A pinion runs along a rack in an open slit, and a finger in the slit could be drawn in from either direction. Design the guard that travels with it.

Heights are from the underside of the drive mount, positions from the pinion's axis. The pinion is 44 mm over its teeth and reaches down to -29; its end screw reaches -41. The rack's teeth start 18 mm to one side, and the slit's other edge is 25 mm to the opposite side. The mount has two M4 threads, 8 mm deep, 41 mm either way along the rack and 3 mm off the axis, away from the rack. The drive must lift out through the carriage with your guard on it, so stay inside a 106 mm circle about the axis. It only has to fend off a hand. 120 a year.

Both nips lie in line with the travel, so a stirrup with a wall ahead of the pinion and one behind it covers them. It is laser-cut from 1.52 mm DC01, given four bends and zinc plated.

The walls are 52 mm apart inside, 4 mm clear of the teeth. The bottom joins them 44 mm down, 3 mm below the end screw, and stiffens the thin sheet. The strip is 36 mm wide and centred on the screws. That brings it to within 3 mm of the rack's teeth, too little for a finger, and leaves 4 mm to the slit's other edge.

The feet turn outward and are 94 mm over their ends. Their corners lie 51.5 mm from the axis, inside the 53 mm allowed, so the guard goes up through the carriage with the drive. The feet are bent first.

The model, in CadQuery:

```python
"""Pinion guard."""

import cadquery as cq

GUARD_W = 36
GUARD_HALF = 26
GUARD_DEEP = 44
GUARD_FOOT = 47
GUARD_HOLES = 82
HOOD_T = 1.52
CLEAR = {3: 3.4, 4: 4.5, 5: 5.5, 6: 6.6, 8: 9, 10: 11}


def make_pinion_guard():
    """A stirrup under the drive mount that closes both nips of the pinion and the rack; its feet are z = 0.

    x = 0 is the line of its screws, 3 mm off the pinion's axis.
    """
    inside = HOOD_T
    outside = inside + HOOD_T
    half = (
        cq.Workplane("YZ")
        .moveTo(0, -GUARD_DEEP)
        .lineTo(GUARD_HALF - inside, -GUARD_DEEP)
        .tangentArcPoint((GUARD_HALF, -GUARD_DEEP + inside), relative=False)
        .lineTo(GUARD_HALF, -outside)
        .tangentArcPoint((GUARD_HALF + outside, 0), relative=False)
        .lineTo(GUARD_FOOT, 0)
        .lineTo(GUARD_FOOT, -HOOD_T)
        .lineTo(GUARD_HALF + outside, -HOOD_T)
        .tangentArcPoint((GUARD_HALF + HOOD_T, -outside), relative=False)
        .lineTo(GUARD_HALF + HOOD_T, -GUARD_DEEP + inside)
        .tangentArcPoint((GUARD_HALF - inside, -GUARD_DEEP - HOOD_T), relative=False)
        .lineTo(0, -GUARD_DEEP - HOOD_T)
        .close()
        .extrude(GUARD_W / 2, both=True)
    )
    return (
        half.mirror("XZ", union=True)
        .faces(">Z")
        .workplane(origin=(0, 0, 0))
        .rarray(1, GUARD_HOLES, 1, 2)
        .hole(CLEAR[4], HOOD_T)
    )


result = make_pinion_guard()
```
